- Passes a robot wrist joint's motion to the next link. Datum: seam plane z = 0, +z into the joint.
- Next link: socket 116 mm across and 16 mm deep (z = 0 to -16), narrowing to 114.6 mm at its floor for an O-ring of 1.5 mm cord. Twelve radial M4 screws at z = -8.5, from 15°; slot for a 4 mm pin at 30°, z = -7.
- Torque sensor: face at z = 22, eight M3 threads on a 22 mm radius, 15° either side of each diagonal. Its centre, 32 mm across, must stay free, with wires passing.
- Bearing inner ring: 50 mm bore, z = 12.5 to 25.5, with a 0.2 mm shim before it; nip 0.03 mm.
- Oil seal for a 60 mm shaft, at z = 4.5 to 8.5. The fixed ring round it starts at z = 3, with a 64 mm hole. The fixed housing round that starts at z = 1, and the heads of its eight M3 screws, on a 46 mm radius, reach z = -2.
- A small board goes on the outer side, two M2.5 at (39, ±13.5).
- 50 Nm peak, 100 Nm tilt, IP54. 1,500 a year.

Bearing seat, seal track and spigot must share one axis, so the flange is turned from 6061-T6 bar, then drilled, tapped and anodised.

A hub with a 50 mm journal enters the bearing and meets the sensor at z = 22. Its step at z = 12.33 nips the inner ring through the shim. Eight M3 screws pull hub and sensor together. Under tilt the outermost carries 2 × 100 / (8 × 0.022) = 1.1 kN, within an M3's preload of about 3.5 kN in class 12.9.

A seal lip would wear aluminium, so the 60 mm seat takes a bought hard sleeve, pressed against a 0.7 mm step. A ramp leads it on.

A 6 mm web, with a 3 mm fillet at the hub, runs out to the spigot. The spigot's land is 115.95 mm across, for a close fit under the radial screws. The O-ring's groove lies on a narrower nose, so it passes the screw holes without touching them.

The part in FreeCAD (millimetres):

```python
"""Output flange 20."""

import math
import FreeCAD as App
import Part
from FreeCAD import Vector


def polar(radius, angle):
    return radius * math.cos(math.radians(angle)), radius * math.sin(math.radians(angle))


MILLED_PLAY = 0.06
LAND_PLAY = 0.025  # off the radius of the js7 land of a link's spigot, onto which the radial screws draw its JS7 socket
SHIM, NIP = 0.2, 0.03
LEAD_IN = 0.4
CLEARANCE = {2.5: 2.9, 3: 3.4, 4: 4.5, 5: 5.5, 6: 6.6, 8: 9}
PITCH = {2.5: 0.45, 3: 0.5, 4: 0.7, 5: 0.8, 6: 1, 8: 1.25}
DOWEL_UNDER = 0.02  # off the reamer for a dowel that is pressed in
BAND = 1.5
SOCKET_WALL = 5.5
O_RING = {"cord": 1.5, "deep": 1.15, "room": 2, "lip": 1.3, "step": 0.7, "ramp": 4.4}  # squeezed 23%, its groove 77% full
KEY = {"d": 4, "z": -7}  # a pin in each spigot runs into a slot in its socket, and clocks the link


def groove(floor, mouth, low, width):
    return {"floor": floor, "mouth": mouth, "low": low, "high": low + width}


def socket_sizes(radius, width, screw, count, rim):
    bore = radius - BAND - SOCKET_WALL
    seal = bore - O_RING["step"]
    return {"bore": bore, "seal": seal, "width": width, "screw": screw, "inner": bore - rim,
            "groove": groove(seal - O_RING["deep"], seal, O_RING["lip"] - width, O_RING["room"]), "screw_z": -width / 2 - 0.5,
            "angles": [(k + 0.5) * 360 / count for k in range(count)], "key_angle": 360 / count}


WRIST_SOCKET = socket_sizes(65, 16, 4, 12, 6)
BEARING_Z = 12.5
SHIM_Z = BEARING_Z + NIP - SHIM
FLANGE_BACK, FLANGE_FILLET, HUB_SCREW_Z = -4, 3, 6
WEAR_SLEEVE = {"z": 1, "step": 0.7, "rise": 1, "ramp": 2.3}
SENSOR_PILOT = 3.5
SLOT = 3
AMPLIFIER = {"holes": [(3, 13.5), (3, -13.5)]}


def drive_sizes(s):
    """Adds the radii and the stations along the axis that follow from the catalogue parts."""
    s["hub_r"] = s["boss_d"] / 2
    s["sensor_z"] = BEARING_Z + s["bearing_width"]
    s["lug_angles"] = [45 + 90 * k + a for k in range(4) for a in s["lugs"]]
    return s


SMALL = drive_sizes({
    "socket": WRIST_SOCKET,
    "bearing_bore": 50, "bearing_width": 13, "seal_r": 30,
    "web": 6, "lug_r": 22, "lugs": (-15, 15), "lug_screw": 3, "amplifier_r": 36,
    "boss_d": 32})


def radial(angle, radius, z):
    """A place on a cylinder, its z pointing outward."""
    turn = App.Placement(Vector(0, 0, 0), App.Rotation(Vector(0, 0, 1), angle))
    return turn * App.Placement(Vector(radius, 0, z), App.Rotation(Vector(0, 1, 0), 90))


def chamfered(section):
    """A half section (r, z), anticlockwise, with a lead-in on each square outside corner."""
    points = [Vector(r, z, 0) for r, z in section]
    out = []
    for a, b, c in zip(points[-1:] + points, points, points[1:] + points[:1]):
        u, v = (b - a).normalize(), (c - b).normalize()
        square = u.cross(v).z > 0.99 and b.x > 0 and min((b - a).Length, (c - b).Length) > 2 * LEAD_IN + 0.15
        out += [b - u * LEAD_IN, b + v * LEAD_IN] if square else [b]
    return [(round(p.x, 3), round(p.y, 3)) for p in out]


def turned(section):
    """The solid that a half section (r, z) sweeps round z."""
    points = [Vector(-r, 0, z) for r, z in section]
    face = Part.Face(Part.makePolygon(points + points[:1]))
    return face.revolve(Vector(0, 0, 0), Vector(0, 0, 1), 360)


def ring(inner, outer, low, high):
    return [(inner, low), (outer, low), (outer, high), (inner, high)]


def grooved(g):
    return turned(ring(*sorted((g["floor"], g["mouth"])), g["low"], g["high"]))


def bores(d, spots, start, end):
    """A pattern of holes along z."""
    return [Part.makeCylinder(d / 2, abs(end - start), Vector(x, y, min(start, end))) for x, y in spots]


def radial_bores(d, angles, radius, z, depth):
    bore = Part.makeCylinder(d / 2, depth + 0.5)
    return [bore.transformed(radial(a, radius - depth, z).toMatrix()) for a in angles]


def spigot_bores(k):
    """Tapped through the spigot's rim, with the run-out of tap and drill behind it, and the reamed hole of the key pin."""
    r, core, out = k["screw"] / 2, (k["screw"] - PITCH[k["screw"]]) / 2, k["bore"] - k["inner"] + 0.5
    tapped = turned([(0, -3.5 - 0.6 * core), (core, -3.5), (core, -2), (r, -2), (r, out), (0, out)])
    return ([tapped.transformed(radial(a, k["inner"], k["screw_z"]).toMatrix()) for a in k["angles"]]
            + radial_bores(KEY["d"] - DOWEL_UNDER, [k["key_angle"]], k["bore"], KEY["z"], out))


def spigot_step(k):
    """From the nose up to the land that centres the link."""
    z = O_RING["ramp"] - k["width"]
    return [(k["seal"] - MILLED_PLAY, z), (k["bore"] - LAND_PLAY, z + O_RING["step"])]


def output_flange_section(s):
    k, front, end = s["socket"], FLANGE_BACK - s["web"], s["sensor_z"] - SENSOR_PILOT
    recess, bore = s["lug_r"] + s["lug_screw"] + 0.5, s["hub_r"] + SLOT
    journal, rim = s["bearing_bore"] / 2, k["bore"] - LAND_PLAY
    w, seal_r = WEAR_SLEEVE, s["seal_r"]
    root = seal_r + w["step"]
    return chamfered([(bore, HUB_SCREW_Z), (recess, HUB_SCREW_Z), (recess, front), (k["inner"], front), (k["inner"], -k["width"]),
                      (k["seal"] - MILLED_PLAY, -k["width"]), *spigot_step(k), (rim, FLANGE_BACK),
                      (root, FLANGE_BACK), (root, w["z"]), (seal_r, w["z"]), (seal_r, SHIM_Z - w["ramp"]), (seal_r - w["rise"], SHIM_Z),
                      (journal, SHIM_Z), (journal, end), (bore, end)])


def amplifier_spots(s):
    return [(s["amplifier_r"] + x, y) for x, y in AMPLIFIER["holes"]]


def output_flange_holes(s):
    return (bores(CLEARANCE[s["lug_screw"]], [polar(s["lug_r"], a) for a in s["lug_angles"]], HUB_SCREW_Z, s["sensor_z"] - SENSOR_PILOT)
            + bores(2.5, amplifier_spots(s), FLANGE_BACK - s["web"], FLANGE_BACK))


s = SMALL

flange = turned(output_flange_section(s))
root_edges = [e for e in flange.Edges
              if isinstance(e.Curve, Part.Circle)
              and abs(e.Curve.Radius - s["seal_r"] - WEAR_SLEEVE["step"]) < 1e-3
              and abs(e.Curve.Center.z - FLANGE_BACK) < 1e-3]
flange = flange.makeFillet(FLANGE_FILLET, root_edges)
flange = flange.cut(grooved(s["socket"]["groove"]))
flange = flange.cut(output_flange_holes(s) + spigot_bores(s["socket"]))

result = flange
Part.show(result)
```
